In a plasma etcher, RF power comes down a rod from the roof and must cross to a round electrode beside it. Needed: the link between them, 12 a year.

All positions are from the centre of the rod's lower end.

- Rod: 8 mm, with an M4 thread in its end. The screw is driven from below.
- Electrode: a 304 disc, 230 across and 4 thick. Its top face is 18 lower, its centre 162 to the right and 10 forward. The link stays on it for good.
- An earthed disc, 220 across and 6 thick, hangs on the same centre line, 15 above the electrode. The live link must keep well away from its rim.
- 600 W at 13.56 MHz.
- The electrode warms and grows, and must not lever on the rod.
- Both discs leave together through the front door, once the screw is out.
- Vacuum, CF4 and oxygen plasma. No plating.

Rod and electrode differ by 18 in height and about 47 sideways, so a strip with two bends joins them. It is laser-cut from 1 mm sheet and folded. 304 welds to the electrode and survives the plasma bare.

Copper would conduct better, but bare copper does not belong in an oxygen plasma. At 13.56 MHz the current keeps to the outer 0.12 mm of 304 in any case, so surface counts and thickness does not. The strip is therefore 12 wide and thin. Thin sheet also bends when the electrode grows, where a solid bar would push on the rod.

The step down comes 18 from the rod's centre. There the strip is still 33 from the earthed disc's rim, and it passes under that disc only at the electrode's level, with 14 between them. The step also leaves the screw's head open from below.

The foot laps the electrode by about 14 for the weld. The upper end has a 4.5 hole for the M4 screw.

The model, in FreeCAD:

```python
"""Electrode strap."""

import math

import FreeCAD as App
import Part
from FreeCAD import Vector


def length(span):
    return span[1] - span[0]


CLEAR = {3: 3.4, 4: 4.5, 5: 5.5, 6: 6.6, 8: 9, 10: 11}
CHAMBER_H = 600
AXIS_Z = 1290
CEILING_Z = AXIS_Z + CHAMBER_H / 2
SHOWER_Z = 1467
SPACER_H = 15
RF_DROP = 120
STRAP_T = 1
STRAP_W = 12


def about(size):
    return (-size / 2, size / 2)


def rounded(points, radii):
    """Edges along a line with square corners, each corner rounded to its radius."""
    edges = []
    start = points[0]
    for before, corner, after, r in zip(points, points[1:], points[2:], radii):
        back = (before - corner).normalize() * r
        on = (after - corner).normalize() * r
        middle = corner + (back + on) * (1 - math.sqrt(0.5))
        edges.append(Part.LineSegment(start, corner + back).toShape())
        edges.append(Part.Arc(corner + back, middle, corner + on).toShape())
        start = corner + on
    edges.append(Part.LineSegment(start, points[-1]).toShape())
    return edges


def folded(line, t, ys):
    """Sheet of thickness t to the left of an XZ line with square corners, bent to an inside radius of t."""
    points = [Vector(x, ys[0], z) for x, z in line]
    ways = [(b - a).normalize() for a, b in zip(points, points[1:])]
    lefts = [Vector(-way.z, 0, way.x) * t for way in ways]
    others = [p + a + b for p, a, b in zip(points, [Vector()] + lefts, lefts + [Vector()])]
    radii = [2 * t if a.x * b.z - a.z * b.x > 0 else t for a, b in zip(ways, ways[1:])]
    other_radii = [3 * t - r for r in radii]

    edges = rounded(points, radii)
    edges.append(Part.LineSegment(points[-1], others[-1]).toShape())
    edges += rounded(others[::-1], other_radii[::-1])
    edges.append(Part.LineSegment(others[0], points[0]).toShape())
    return Part.Face(Part.Wire(edges)).extrude(Vector(0, length(ys), 0))


drop = CEILING_Z - RF_DROP - (SHOWER_Z - SPACER_H)
strap = folded([(-7, -STRAP_T), (18, -STRAP_T), (18, -drop), (62, -drop)], STRAP_T, about(STRAP_W))
strap = strap.cut(Part.makeCylinder(CLEAR[4] / 2, STRAP_T, Vector(0, 0, -STRAP_T)))

result = strap
Part.show(result)
```
